Each arm of our spraying drone passes through the wall of the electronics housing, and that gap must keep out a cleaning jet. Design the seal.

Measure outward from the wall's outer face. The wall has a 42 mm hole and is about 5 mm thick. Behind it is a room 46 mm in diameter, reaching 12 mm in. The arm is a tube of 38 mm diameter with two flats, 33 mm apart, central in the hole. It is fixed and doesn't slide in use.

A stiff ring will be pushed over the outer part of the seal until it meets the wall. Its bore is 44 mm, and it covers the seal from the wall out to 14 mm. There a lip 3 mm thick, with a round 38.6 mm hole for the tube, closes its outer end. The seal goes on along the tube from outside. It meets fertiliser, sun and water-based sprays. We need 24,000 a year.

EPDM stands up to weather and water-based chemicals, and a pressed boot can follow the flat-sided tube.

The waist is 42.6 mm in the 42 mm hole, squeezed 0.3 mm a side. Behind the wall a bead of 43.4 mm overlaps the hole by 0.7 mm a side. It has a tapered nose, so it can be pushed through and then snaps into the room. The outer head is 44.6 mm, so the ring's 44 mm bore presses it onto the tube, and its 1 mm step stops against the wall.

The head ends 11.5 mm from the wall, 2.5 mm short of the ring's lip, because rubber that is squeezed needs somewhere to go: the head holds 5.7 cm³, and the space between wall, tube, ring and lip is 6.3 cm³. A head that reached right to the lip would hold 7.0 cm³, and the ring might stop up to 1.5 mm short of the wall.

The bore follows the tube at 38 mm, but its flats are 32.2 mm apart, 0.4 mm tight on each side, because the thick rubber there passes on less of the ring's squeeze. In the mould a flat-sided core forms the bore, and two slides form the waist.

The part in build123d (millimetres):

```python
"""Root seal. A boot round the tube: its bead snaps behind the wall, and the root ring squeezes its head. The wall's face is at z = 0."""

from build123d import *

FACE_R = 168
ROOT_HOLE = 42
ROOT_WALL = 5
INNER_H = 38
INNER_W = 33
RING_TO = 185
RING_LIP = 3
RING_BORE = 44
BOOT_SQUEEZE = 0.3
BOOT_BEAD = 0.7
BOOT_ROOM = 2.5  # left free under the ring's lip, for the rubber that the ring squeezes


def turned(profile):
    """A solid of revolution about z, from (radius, height) corners."""
    return Solid.revolve(Face(Wire.make_polygon([(r, 0, z) for r, z in profile])), 360, Axis.Z)


BOOT_FROM, BOOT_TO = -ROOT_WALL - 4.5, RING_TO - RING_LIP - FACE_R - BOOT_ROOM

waist, head, bead = ROOT_HOLE / 2 + BOOT_SQUEEZE, RING_BORE / 2 + BOOT_SQUEEZE, ROOT_HOLE / 2 + BOOT_BEAD
with BuildSketch() as hole:
    Circle(INNER_H / 2)
    Rectangle(INNER_H + 1, INNER_W - 0.8, mode=Mode.INTERSECT)
with BuildPart() as seal:
    add(turned([(0, BOOT_FROM), (waist - 0.8, BOOT_FROM), (bead, BOOT_FROM + 2.5), (bead, -ROOT_WALL - 1), (waist, -ROOT_WALL - 0.6), (waist, 0), (head, 0), (head, BOOT_TO - 2), (head - 1, BOOT_TO), (0, BOOT_TO)]))
    extrude(hole.sketch, amount=BOOT_TO, both=True, mode=Mode.SUBTRACT)

result = seal.part
```
